Job: turn a worm's rotation into lift on a fixed screw, and hold the load when the worm stands still.

- Screw: Tr28×5, stainless, standing upright through the part. It is greased, but open to spray.
- Worm: four starts, right-hand, 33 mm pitch diameter, lead 32.96 mm, steel and polished. Its axis lies 65 mm from the screw's. The ratio is to be 9.25:1.
- Two thrust bearings, 40 × 60 × 13 mm, are pressed on from both ends. Their outer seats are 46.2 mm apart, centred on the worm to within 0.1 mm.
- Beyond the bearings the housing has 40.1 mm bores, and ends 34 mm below and 36 mm above the worm's axis. Between them the room is 108 mm in diameter.

It moves 1.55 kN and holds 7.7 kN at rest. Torque from the worm is 4.1 N·m, twice that at the current limit. Our hob feeds straight across only. 150 a year.

Nut and wheel can be one piece, because both want bronze against steel. I turn it from phosphor bronze tube, cut the thread, and hob the teeth last.

The ratio with four starts asks for 37 teeth. At module 2.5 and a helix of 17.6° the pitch diameter is 97 mm, which fits the 65 mm centres. The rim is 102 mm over its tips, inside the 108 mm room. At 4.1 N·m the teeth carry only 85 N, so an 18 mm face without a throat is enough once it has run in.

The nut is 66 mm long, nearly all the housing allows. About twelve sound turns of 200 mm² each hold 7.7 kN at 3.2 MPa.

A 56 mm collar, 20 mm thick, gives the thrust bearings their shoulders and leaves 0.2 mm of end play. Both mouths of the thread are countersunk to 29 mm, past its 28.5 mm root, so no turn ends in a feather that could break off.

CAD program (build123d, mm):

```python
"""Wheel nut."""

import math
from collections import namedtuple
from build123d import *
from build123d.topology import SkipClean

EDGE = 0.5
SCREW_D = 28
SCREW_PITCH = 5
NUT_BORE = 23
NUT_ROOT = 28.5
SCREW_PLAY = 0.15
NUT_MOUTH = NUT_ROOT + EDGE
Gearing = namedtuple("Gearing", "teeth starts helix centres rear front")  # rear, front: the housing's reach along the worm from the screw's axis, not used here
MODULE = 2.5
PRESSURE_ANGLE = 20
BACKLASH = 0.12
WHEEL_W = 18
LIFT = Gearing(37, 4, 17.6, 65, 80, 78)
DRUM_BORE = 108
THRUST_BORE = 40
THRUST_D = 60
THRUST_Z = 10
NUT_L = 66
Z = Vector(0, 0, 1)


def polar(r, angle, z=0):
    return Vector(r * math.cos(math.radians(angle)), r * math.sin(math.radians(angle)), z)


def on(frame, point):
    return (frame * Pos(point)).position


def way(frame, direction):
    return on(frame, direction) - frame.position


def wheel_d(gearing):
    return gearing.teeth * MODULE / math.cos(math.radians(gearing.helix))


def half_section(steps):
    """Steps (d, z0, z1), or (d0, d1, z0, z1) for a taper, drawn out from the axis."""
    with BuildSketch(Plane.XZ) as sketch:
        for *d, z0, z1 in steps:
            Polygon(*dict.fromkeys([(0, z0), (d[0] / 2, z0), (d[-1] / 2, z1), (0, z1)]), align=None)
    return sketch.sketch


def turn(*steps, at=Location(), mode=Mode.ADD):
    revolve(at * half_section(steps), Axis(at.position, way(at, Z)), mode=mode)


def bore(*steps, at=Location()):
    turn(*steps, at=at, mode=Mode.SUBTRACT)


def groove(root_d, open_d, z0, z1):
    with BuildSketch(Plane.XZ) as sketch:
        with Locations(((root_d + open_d) / 4, (z0 + z1) / 2)):
            Rectangle(abs(open_d - root_d) / 2, z1 - z0)
    revolve(sketch.sketch, Axis.Z, mode=Mode.SUBTRACT)


def rims(*places):
    """The circular edges at (diameter, z)."""
    return [e for e in edges().filter_by(GeomType.CIRCLE) for d, z in places if abs(2 * e.radius - d) < 0.01 and (e.arc_center - Z * z).length < 0.01]


def break_rims(size, *places):
    chamfer(rims(*places), size)


def flank_gap(root_d, d, root_w, flank):
    """Width of a groove with straight flanks at the diameter d."""
    return root_w + abs(d - root_d) * math.tan(math.radians(flank))


def cut_helix(root_d, open_d, root_w, flank, lead, starts, z0, z1, lip_d=None):
    """A right-hand groove with straight flanks, which flare at 45 degrees from lip_d on; at z = 0 its middle lies on +x."""
    widths = {d: flank_gap(root_d, d, root_w, flank) for d in (root_d, lip_d or open_d)}
    if lip_d:
        widths[open_d] = flank_gap(lip_d, open_d, widths[lip_d], 45)
    with BuildSketch(Plane.XZ) as section:
        Polygon(*[(d / 2, -w / 2) for d, w in widths.items()], *[(d / 2, w / 2) for d, w in reversed(widths.items())], align=None)
    one_turn = Solid.sweep(section.sketch.face(), Wire([Edge.make_helix(lead, lead, root_d / 2)]), is_frenet=True)
    for start in range(starts):
        for k in range(math.floor(z0 / lead), math.ceil(z1 / lead)):
            add(Pos(0, 0, k * lead) * Rot(0, 0, 360 * start / starts) * one_turn, mode=Mode.SUBTRACT, clean=False)


def toothed_rim(gearing):
    """Involute teeth with a right-hand helix; at z = 0 a tooth stands on +x."""
    r = wheel_d(gearing) / 2
    slope = math.atan(math.tan(math.radians(PRESSURE_ANGLE)) / math.cos(math.radians(gearing.helix)))
    base, root, tip = r * math.cos(slope), r - 1.25 * MODULE, r + MODULE
    involute = lambda a: math.tan(a) - a
    half = lambda at: math.degrees(math.pi / 2 / gearing.teeth - BACKLASH / 2 / r + involute(slope) - involute(math.acos(min(base / at, 1))))
    twist = math.degrees(WHEEL_W * math.tan(math.radians(gearing.helix)) / r)
    radii, step, z = [root + (tip - root) * k / 4 for k in range(5)], 360 / gearing.teeth, -WHEEL_W / 2
    outline = []
    for middle in (k * step - twist / 2 for k in range(gearing.teeth)):
        rise, fall = ([polar(at, middle + side * half(at), z) for at in radii] for side in (-1, 1))
        outline += [Edge.make_spline(rise), Edge.make_three_point_arc(rise[-1], polar(tip, middle, z), fall[-1]), Edge.make_spline(fall[::-1]),
                    Edge.make_three_point_arc(fall[0], polar(root, middle + step / 2, z), polar(root, middle + step - half(root), z))]
    return Solid.extrude_linear_with_rotation(Face(Wire(outline)), (0, 0, z), Z * WHEEL_W, twist)


def screw_groove_w(root_d):
    """Width of the trapezoidal thread's groove at its root, half of the play included."""
    return SCREW_PITCH / 2 + SCREW_PLAY - abs(SCREW_D - SCREW_PITCH / 2 - root_d) * math.tan(math.radians(15))


def wheel_nut_blank():
    with BuildPart() as part:
        turn((THRUST_BORE, -NUT_L / 2, NUT_L / 2), (THRUST_D - 4, -THRUST_Z, THRUST_Z), (wheel_d(LIFT) + 2 * MODULE, -WHEEL_W / 2, WHEEL_W / 2))
        bore((NUT_BORE, -NUT_L / 2, NUT_L / 2))
        break_rims(EDGE, (THRUST_BORE, -NUT_L / 2), (THRUST_BORE, NUT_L / 2))
        break_rims((NUT_MOUTH - NUT_BORE) / 2, (NUT_BORE, -NUT_L / 2), (NUT_BORE, NUT_L / 2))
    return part.part


with BuildPart() as part:
    add(wheel_nut_blank())
    groove(wheel_d(LIFT) - 3 * MODULE, DRUM_BORE, -WHEEL_W / 2, WHEEL_W / 2)
    with SkipClean():
        cut_helix(NUT_ROOT, NUT_BORE - 1, screw_groove_w(NUT_ROOT), 15, SCREW_PITCH, 1, -NUT_L / 2 - SCREW_PITCH, NUT_L / 2 + SCREW_PITCH)
        add(toothed_rim(LIFT).cut(Solid.make_cylinder(THRUST_D / 2, NUT_L, Plane.XY.offset(-NUT_L / 2))), clean=False)

result = part.part
```
